Please design the stopper for the water tank of a robot vacuum that also mops. The user takes it out to fill the tank, often with wet hands, and presses it back.

The tank's lid has a round hole of 14 mm through 1.6 mm of plastic. The hole lies in the middle of a round recess, 26 mm across and 1.6 mm deep. The tank slides into the robot under ribs that clear the lid by only 0.5 mm, so nothing should stand above the recess. Below the lid, 10 mm are free.

A pump draws 5 ml of water a minute out of the closed tank, and air must be able to follow. Expect tap water, room temperature and several fillings a week for years. We need 60,000 a year.

The stopper has to stretch through its hole and spring back for years, and silicone does that. It is compression moulded, and soft enough to be pulled out of the mould over its own bead.

The neck is 14.4 mm across, 0.4 mm more than the hole, so it seals by its own squeeze. Below the lid a bead of 15.4 mm holds it in, with a taper underneath that leads it into the hole. The plug is hollow from below, which lets neck and bead give way.

Its flange is 20 mm across and 1.4 mm thick, so it lies 0.2 mm below the edge of the recess. A tab 6 mm wide reaches 11.5 mm from the centre, for a fingernail to lift. That leaves 1.5 mm to the recess's wall, where a nail can get in; a tab that reached 12.5 mm would leave only 0.5 mm, about the thickness of a nail. The tab lies flat on the recess's floor, so its end has a bevel of 0.7 mm underneath for the nail to catch. A pin hole of 1.3 mm through the middle lets air in as the pump draws.

The part in FreeCAD (millimetres):

```python
"""Fill plug. Its flange lies on z = 0; a pin hole lets air into the tank."""

import FreeCAD as App
import Part
from FreeCAD import Vector

THIN = 1.6  # thickness of the tank's lid at the hole
FILL_D = 14


def turned(points):
    """A profile of (r, z) points revolved about Z."""
    profile = [Vector(0, -x, z) for x, z in points]
    face = Part.Face(Part.makePolygon(profile + profile[:1]))
    return face.revolve(Vector(0, 0, 0), Vector(0, 0, 1), 360)


r = FILL_D / 2
plug = turned([(0.65, 1.4), (r + 3, 1.4), (r + 3, 0), (r + 0.2, 0), (r + 0.2, -THIN), (r + 0.7, -THIN - 0.4), (r - 0.2, -THIN - 2), (r - 1.4, -THIN - 2), (r - 1.4, 0), (0.65, 0)])
end = Vector(r + 1.5, 0, 0)
tab = Part.makeCylinder(3, 0.7, end + Vector(0, 0, 0.7))  # pull tab; its end leaves room for a fingernail in the recess
bevel = Part.makeCone(3 - 0.7, 3, 0.7, end)  # bevel underneath, for the nail to catch
tab = tab.fuse(bevel)
tab.rotate(end, Vector(0, 0, 1), 180)  # keeps the seams inside the flange

result = plug.fuse(tab).removeSplitter()
Part.show(result)
```
